Sheet-metal covers surround a robot's carriage and reach well past its thick base plate. This part carries them across.

Positions along it, in mm from the robot's axis:
- Base plate: flat top from −560 to 450, with M8 threads at −520, 0 and 410.
- Deck: 3 mm sheet lying 25 above the plate, from −1060 to 685, with M6 clearance holes at −1010, −760, 500 and 660.
- Nothing may stand above the deck's underside.
- A technician of 100 kg may step on the outer end.
- Indoors, dust and splashing.
- Two in each robot, 800 a year.

The gap fixes the height at 25 mm, so stiffness must come from width and a solid section. Flat bar 50 × 25 in S235, sawn to 1,720 mm, reaches 485 mm past the plate on the long side. A 1,000 N step at its tip gives 485 N m at the plate's edge. With a section modulus of 5,200 mm³ that is 93 MPa, and the tip sinks about 3 mm. A thin-walled tube of that height would be lighter but would offer little thread and could be crushed by the screws.

Three countersunk M8 holes take it down to the plate, so the heads lie below the deck. Four M6 threads, 10 mm deep, hold the deck directly. All seven holes are drilled from one face in a jig.

CAD program (CadQuery, mm):

```python
"""Bearer. Its length runs up z from the end that lies at -1045 from the robot's axis; the drilled face, y = 12.5, lies uppermost."""

import math
import cadquery as cq

POINT_SLOPE = math.tan(math.radians(59))  # of a drill's point
DECK_LEFT = -1060
BEARER_X = DECK_LEFT + 15
BEARER_BOLTS, BEARER_TAPS = (-520, 0, 410), (-1010, -760, 500, 660)
WIDTH, HEIGHT, LENGTH = 50, 25, 1720


def along(places, origin=0):
    """Places along the piece's length."""
    return [(z - origin, 0) for z in places]


part = cq.Workplane("XY").rect(WIDTH, HEIGHT).extrude(LENGTH)

# countersunk clearance holes for M8
part = (
    part.copyWorkplane(cq.Workplane("ZX", origin=(0, HEIGHT / 2, 0)))
    .pushPoints(along(BEARER_BOLTS, BEARER_X))
    .cskHole(9, 18.3, 90)
)

# M6, 10 deep
# Threads are drawn at their major diameter; blind holes end in the drill's point.
tap = (
    cq.Workplane("XY", origin=(0, HEIGHT / 2, 0))
    .polyline([(0, 0), (3, 0), (3, -10), (2.5, -10), (2.5, -13), (0, -13 - 2.5 / POINT_SLOPE)])
    .close()
    .revolve(360, (0, 0, 0), (0, 1, 0))
)
for z, _ in along(BEARER_TAPS, BEARER_X):
    part = part.cut(tap.translate((0, 0, z)))

result = part
```
